Sheet covers close the sides of a driverless truck. Near the front they need fixing points on a thick steel chassis plate.

1. The plate is 25.4 mm thick; its side edge lies 1 mm inside the covers' inner faces.
2. Two points are above the plate and two below, one on each side.
3. Each cover screw is an M6 × 10 button head, driven from outside. Its axis is 22 mm from the plate's nearer face.
4. The sheet under the screw head is 1.9 mm thick above the plate and 3.04 mm below it.
5. Covers come off for service, so the thread must last. Loads are the cover's weight and a knock by hand. The lower cover also carries the truck's bumper: against an obstacle, the drive can push it back with 1.9 kN (220 N m on a wheel of 115 mm radius).
6. 1,200 a year. Indoors, dry.

A small upright plate, welded to the chassis plate by its foot, is enough for these loads. It is a flat laser-cut piece of S235, which welds easily to the chassis, and needs no fold.

Thickness follows from the thread. The screw has 8.1 mm left behind the thin cover and 7.0 behind the thick one. A 6.35 mm tab uses its full depth with the M6 thread in both places, so no weld nut is needed.

The tab is 36 wide, which gives a long weld against a sideways pull at the screw, 22 above it. The bumper's push runs along this width. Even if one tab took all 1.9 kN, the 42 N m at its foot would stress the tab to 30 MPa and a weld of 3 mm throat to 65, far below the 235 at which S235 yields. It ends 12 beyond the hole's axis, with two 8 mm corner radii. The shape is symmetrical, so the same piece serves left and right, above and below.

The part in FreeCAD (millimetres):

```python
"""Cover tab."""

import FreeCAD as App
import Part
from FreeCAD import Vector

T6 = 6.35
TAB_HOLE = 22

width = 36
height = TAB_HOLE + 12

tab = Part.makeBox(T6, width, height, Vector(-T6 / 2, -width / 2, 0))
top_corners = [
    e for e in tab.Edges
    if abs(e.CenterOfMass.z - height) < 0.01 and abs(abs(e.CenterOfMass.y) - width / 2) < 0.01
]
tab = tab.makeFillet(8, top_corners)

hole = Part.makeCylinder(6 / 2, T6 + 2, Vector(-T6 / 2 - 1, 0, TAB_HOLE), Vector(1, 0, 0))

result = tab.cut(hole)
Part.show(result)
```
